This piece joins a robot arm to the side of a column, so that the arm's axis leans 30° outward from the vertical.

Datum: the point where the arm's axis meets its seat, 53 mm out from the column's face.

- Column: flat face, with two vertical slots 50 mm apart for M6 slot nuts. Nuts can sit at any height.
- Arm base: 107 mm across, but cut off flat on its downhill side, 44 mm from the axis. It is held by M5 screws that pass 8 mm beyond its seat, four on a 94 mm circle at 45° to the downhill line. Two 5 mm dowels stand 48 mm from the axis, at 90° and 250° from downhill.
- Load: 140 N m at the column's face for moments, in the sense that pulls the top away, and about 130 N of weight.
- The arm must go back in the same position after a repair.
- Quantity: 200 a year.

The shape is the same all along its depth, so it is one extruded section in 6061-T6, sawn to 110 mm to carry the 107 mm base. The top slopes at 30°, and the body is solid, which gives the arm's screws and dowels metal anywhere.

A 6 mm flange stands above and below the body for four M6 screws, 74 mm apart in height. When the arm pulls outward, the upper pair works 82 mm above the lower edge: 140 / 0.082 / 2 = 850 N each. That force bends the flange over 11 mm: 850 × 11 / (55 × 6² / 6) = 28 MPa, which 6061-T6 carries easily.

The base's upper edge clears the flange by 0.7 mm. The lower tip ends beyond the screws, and 2 mm beyond the base's flat side. There the body is thin, so the M5 threads are 9.3 mm deep and the drill point stays inside. The dowel holes are reamed tight, so the pins stay in the wedge.

The part in build123d (millimetres):

```python
"""Wedge. The origin lies on the column's face, level with the datum and 53 mm from it; X points away from the column, and Z up."""

import math
from collections import namedtuple
from functools import cache
from build123d import *

def sin(angle):
    return math.sin(math.radians(angle))


def cos(angle):
    return math.cos(math.radians(angle))


COLUMN = 100
SLOT_AT = 25
FACE = COLUMN / 2
BASE_X, BASE_Z, LEAN = 103, 1000, 30
WEDGE_DEPTH, WEDGE_TIP, WEDGE_BOTTOM, WEDGE_FLANGE = 110, 143, 972, 6
WEDGE_ENDS, WEDGE_SCREWS = (956, 1046), (964, 1038)
SCREWS = 6  # in a circle, unless another count is given
DOWEL_PLAY = 0.05
BASE_SCREW_R = 47
PITCHES = {2: 0.4, 2.5: 0.45, 3: 0.5, 4: 0.7, 5: 0.8, 6: 1, 8: 1, 10: 1.5}  # coarse threads, but M8 x 1 is a fine one
Bore = namedtuple("Bore", "place d depth tap sink ream flat", defaults=(0, 0, False, False))


def clearance(m):
    return {2: 2.4, 2.5: 2.9, 3: 3.4, 4: 4.5, 5: 5.5, 6: 6.6, 8: 9, 10: 11}[m]


def plain(places, m, depth):
    return [Bore(p, clearance(m), depth + 0.5) for p in places]


def tapped(places, m, depth):
    return [Bore(p, m, depth + 2 * PITCHES[m], depth) for p in places]


def doweled(places, d, depth, tight=False, play=DOWEL_PLAY):
    """Reamed for a dowel: tight in the piece that keeps it, a slip fit in the other."""
    return [Bore(p, d - 0.02 if tight else d + play, depth + 0.5, ream=True) for p in places]


def spaced(first=0, count=SCREWS):
    return [first + 360 * k / count for k in range(count)]


def circle(r, z, angles):
    return [Rot(0, 0, a) * Pos(r, 0, z) for a in angles]


def turned(*corners, at=Location(), mode=Mode.ADD):
    """Revolves corners (radius, z) about Z; a third number chamfers that corner."""
    points = []
    for before, here, after in zip(corners[-1:] + corners[:-1], corners, corners[1:] + corners[:1]):
        p = Vector(here[:2])
        points += [p + (Vector(q[:2]) - p).normalized() * here[2] for q in (before, after)] if len(here) > 2 else [p]
    with BuildSketch(Plane(at * Plane.XZ.location)) as section:
        Polygon(*points, align=None)
    return revolve(section.sketch, Axis(at), mode=mode)


def both(width):
    return -width / 2, width / 2


@cache
def drill_shape(d, depth, tap, sink, flat):
    core = d - PITCHES[d] if tap else d
    mouth = [(sink / 2 + 0.1, 0.1), (d / 2, (d - sink) / 2)] if sink else [(d / 2, 0.1)]
    thread = [(d / 2, -tap), (core / 2, -tap)] if tap else []
    with BuildPart() as hole:
        turned((0, 0.1), *mouth, *thread, (core / 2, -depth), (0, -depth - (0 if flat else 0.3 * core)))
    return hole.part


def drill(bores):
    for flat in (True, False):
        if shapes := [b.place * drill_shape(b.d, b.depth, b.tap, b.sink, b.flat) for b in bores if b.flat == flat]:
            add(shapes, mode=Mode.SUBTRACT)


def base_screws(z):
    return circle(BASE_SCREW_R, z, spaced(45, 4))


def base_dowels():
    return circle(BASE_SCREW_R + 1, 0, (90, 250))


SLOPE = Pos(BASE_X - FACE, 0, 0) * Rot(0, LEAN, 0)  # the arm's base on its wedge


def slope_height(x):
    return (BASE_X - FACE - x) * sin(LEAN) / cos(LEAN)


def wedge_screws():
    return [Pos(WEDGE_FLANGE, y, z - BASE_Z) * Plane.YZ.location for y in both(2 * SLOT_AT) for z in WEDGE_SCREWS]


def wedge_bores():
    return plain(wedge_screws(), 6, WEDGE_FLANGE) + tapped([SLOPE * p for p in base_screws(0)], 5, 9.3) + doweled([SLOPE * p for p in base_dowels()], 5, 10, True)


tip, bottom, (low, high) = WEDGE_TIP - FACE, WEDGE_BOTTOM - BASE_Z, (z - BASE_Z for z in WEDGE_ENDS)
with BuildPart() as wedge:
    with BuildSketch(Plane.XZ):
        Polygon((0, low), (WEDGE_FLANGE, low), (WEDGE_FLANGE, bottom), (tip, bottom), (tip, slope_height(tip)),
                (WEDGE_FLANGE, slope_height(WEDGE_FLANGE)), (WEDGE_FLANGE, high), (0, high), align=None)
    extrude(amount=WEDGE_DEPTH / 2, both=True)
    drill(wedge_bores() + [end for b in wedge_bores() if b.ream for end in (Bore(b.place, b.d, b.depth + 0.5, flat=True), Bore(b.place, 4.8, b.depth + 1))])

result = wedge.part
```
